On a generator's shaft, a nut clamps a bearing's inner ring toward a magnet plate. The clamping force, about 1.7 kN, has to cross the gap between them through this piece.

Measured from the plate's rear face:
- the bearing's front face is at 2.3 mm;
- its inner ring is 8 mm in the bore, with a 0.2 mm chamfer there, and 10.6 mm outside, and turns with the shaft;
- its outer ring stands still, flush with the inner one, and its seal, out to 14 mm across, lies 0.3 mm lower; neither may be touched;
- the plate has a 10 mm hole with two flats;
- the shaft is 8 mm across here. A thicker seat inside the plate ends 0.5 mm before the plate's rear face.

It runs at up to 9,100 rpm. The yearly need is 400.

The two neighbours want different diameters. A ring small enough for the bearing's inner ring would catch only 0.2 mm of metal round the plate's 10 mm hole. One 14 mm across all along would pass only 0.3 mm from the seal and could catch the fixed ring.

So the spacer has a step. The plate side is 14 mm across for 1.5 mm and bears on at least 75 mm², or about 22 MPa. The bearing side narrows to 10.4 mm for the last 0.8 mm, and presses on the bearing's chamfered ring with about 58 MPa. It stays on the inner ring and holds the wide part at least 0.8 mm away from the seal and outer ring.

The 8.1 mm bore slides over the shaft. I turn the piece from 303 stainless with parallel faces, as it sits in the clamped stack, and tumble off the burrs.

CAD program (FreeCAD, mm):

```python
"""Rotor spacer."""

import FreeCAD as App
import Part
from FreeCAD import Vector

SHEET = 1.52
BEARING_FLANGE = 1
SHOULDER_D, SHOULDER, SLEEVE_BORE = 10.4, 0.8, 8.1
STATOR_T = 6
STATOR_Y = 10.6
MAGNET_T = 3
AIR_GAP = 1
POCKET = 0.5
ROTOR_T = 2.28
ROTOR_COLLAR_D = 14
HUB_L = STATOR_T + 2 * (AIR_GAP + MAGNET_T - POCKET)
HUB_Y = STATOR_Y + (STATOR_T - HUB_L) / 2
REAR_PLATE_Y = 2 * STATOR_Y + STATOR_T - SHEET
ROTOR_SPACER_Y = HUB_Y + HUB_L + ROTOR_T
REAR_BEARING_Y = REAR_PLATE_Y - BEARING_FLANGE

length = REAR_BEARING_Y - ROTOR_SPACER_Y
collar = Part.makeCylinder(ROTOR_COLLAR_D / 2, length - SHOULDER)
shoulder = Part.makeCylinder(SHOULDER_D / 2, SHOULDER, Vector(0, 0, length - SHOULDER))
bore = Part.makeCylinder(SLEEVE_BORE / 2, length + 2, Vector(0, 0, -1))
spacer = collar.fuse(shoulder).cut(bore).removeSplitter()

result = spacer
Part.show(result)
```
